Between the deck and the tilting table of a metal band saw, the moving blade must be covered in front and at both sides. The cover rides on the wheel door, so that opening the door bares the blade; 400 are needed a year. It stands on two flat supports with M6 threads 112 mm apart, 28 mm behind the frame's front. Sizes below count from that front, from the middle between the threads, and from the supports' top. The blade runs 12 mm right of the middle and lies 42 to 58 mm deep at its widest. A fixed guard, 88 mm wide and centred on the middle, takes over from 53 mm depth and reaches 120 mm high. The table's plate, 11 mm thick, tilts 45° down to the right about the point where the blade meets its top, 197 mm above the supports.

The cover continues the fixed guard forward, so it takes the guard's outline: a U 88 mm wide and 120 mm high, open at the back. Its sides are 50 mm deep and end 3 mm before the guard, a gap too small for a finger but enough for a door that hangs a little out of place.

At the bottom the front wall ends 5 mm above the supports, which stand 36 mm apart with their top 7 mm above the deck. A straight edge would leave a hole between them 36 mm wide and 5 + 7 = 12 mm high, 42 mm in front of the blade, and let a finger in. So the wall has a tongue there, 32 mm wide and 9 mm long, which ends 3 mm above the deck.

The height has to suit the tilted table. At 45° the cover's upper right corner, 32 mm beside the blade and 77 mm below the tilt axis, is (77 - 32)/√2 - 11 = 21 mm clear of the plate. A cover 30 mm taller would touch it.

Under the level table this leaves the blade bare for 197 - 11 - 120 = 66 mm, where a hand can reach it from below. So the front wall has two M5 clinch nuts, 30 mm to each side of the middle and 105 mm up, for a slide that can be raised to 180 mm, 6 mm under the plate. The slide is a U of 2 mm sheet round the cover's outside, 90 mm high, and knob screws hold it through two slots in its front, 5.5 mm wide and 65 mm long. Lowered, it ends level with the cover, and is (77 - 34)/√2 - 11 = 19 mm clear of the tilted plate. The blade reaches 58 - 50 = 8 mm deeper than the slide's sides, and the fixed guard ends at 120 mm too. So that guard needs a flat plate at each side, raised to 180 mm in the same way and reaching back to 115 mm depth, 5 mm before the table's trunnion. Cap screws hold these plates, as a rib of the tilted table passes 12 mm beside the right one and would meet a knob. I ask the fixed guard's designer for the plates and the slide, and the saw must not run without them. The slide is lowered before the table is tilted or the door opened, the plates before the table is tilted. With the table tilted the blade stays bare there, and a sign must warn of it. It goes on the slide's front, between the slots, as the lowered slide hides the cover's.

Two feet are turned outward, 22 mm past the walls, so the M6 screws are reached from above. The upper rear corners are rounded to 8 mm, as they stick out when the door is open.

I make it from one blank of 2 mm DC01, laser cut, bent and powder coated. The clinch nuts are pressed into the inner face before bending, and their threads are plugged for the coating.

The model, in FreeCAD:

```python
"""Blade cover."""

import math

import FreeCAD as App
import Part
from FreeCAD import Vector

BACK = Vector(1, 0, 0)
LEFT = Vector(0, 1, 0)
UP = Vector(0, 0, 1)
CLEAR = {3: 3.4, 4: 4.5, 5: 5.5, 6: 6.6, 8: 9, 10: 11, 12: 13, 16: 17}
COVER_T = 2
BLADE_COVER_W = 88
BLADE_COVER_DEEP = 50
BLADE_COVER_H = 120
BLADE_COVER_HOLE = (28, 56)
TONGUE_W, TONGUE_L = 32, 9  # closes the front between the supports
CLINCH_SHANK = 6.4  # hole for a self-clinching nut M5
SLIDE_NUTS = [(-30, 105), (30, 105)]  # they take the slide's knob screws


def outline(corners):
    """A face through square corners (point, radius)."""
    points = [point for point, radius in corners]
    edges = []
    last = points[-1]  # the last corner is sharp
    for i, (point, radius) in enumerate(corners):
        before = (points[i - 1] - point).normalize()
        after = (points[(i + 1) % len(points)] - point).normalize()
        start = point + before * radius
        edges.append(Part.LineSegment(last, start).toShape())
        last = point + after * radius
        if radius:
            middle = point + (before + after) * (radius * (1 - math.sqrt(0.5)))
            edges.append(Part.Arc(start, middle, last).toShape())
    return Part.Face(Part.Wire(edges))


half, t = BLADE_COVER_W / 2, COVER_T

foot = outline([
    (Vector(10, half - t, 20), 0),
    (Vector(10, half - t, 0), 2 * t),
    (Vector(10, half + 22, 0), 0),
    (Vector(10, half + 22, t), 0),
    (Vector(10, half, t), t),
    (Vector(10, half, 20), 0),
]).extrude(BACK * (BLADE_COVER_DEEP - 10))
foot = foot.cut(Part.makeCylinder(CLEAR[6] / 2, t, Vector(*BLADE_COVER_HOLE, 0), UP))

shell = outline([
    (Vector(BLADE_COVER_DEEP, half, 2.5 * t), 0),
    (Vector(0, half, 2.5 * t), 2 * t),
    (Vector(0, -half, 2.5 * t), 2 * t),
    (Vector(BLADE_COVER_DEEP, -half, 2.5 * t), 0),
    (Vector(BLADE_COVER_DEEP, t - half, 2.5 * t), 0),
    (Vector(t, t - half, 2.5 * t), t),
    (Vector(t, half - t, 2.5 * t), t),
    (Vector(BLADE_COVER_DEEP, half - t, 2.5 * t), 0),
]).extrude(UP * (BLADE_COVER_H - 2.5 * t))
for y, z in SLIDE_NUTS:
    shell = shell.cut(Part.makeCylinder(CLINCH_SHANK / 2, t, Vector(0, y, z), BACK))

tongue = Part.makeBox(t, TONGUE_W, TONGUE_L, Vector(0, -TONGUE_W / 2, 2.5 * t - TONGUE_L))

cover = shell.multiFuse([tongue, foot, foot.mirror(Vector(0, 0, 0), LEFT)]).removeSplitter()
top_corners = [
    e for e in cover.Edges
    if e.CenterOfMass.x > BLADE_COVER_DEEP - 0.01 and e.CenterOfMass.z > BLADE_COVER_H - 0.01
]
cover = cover.makeFillet(8, top_corners)

result = cover
Part.show(result)
```
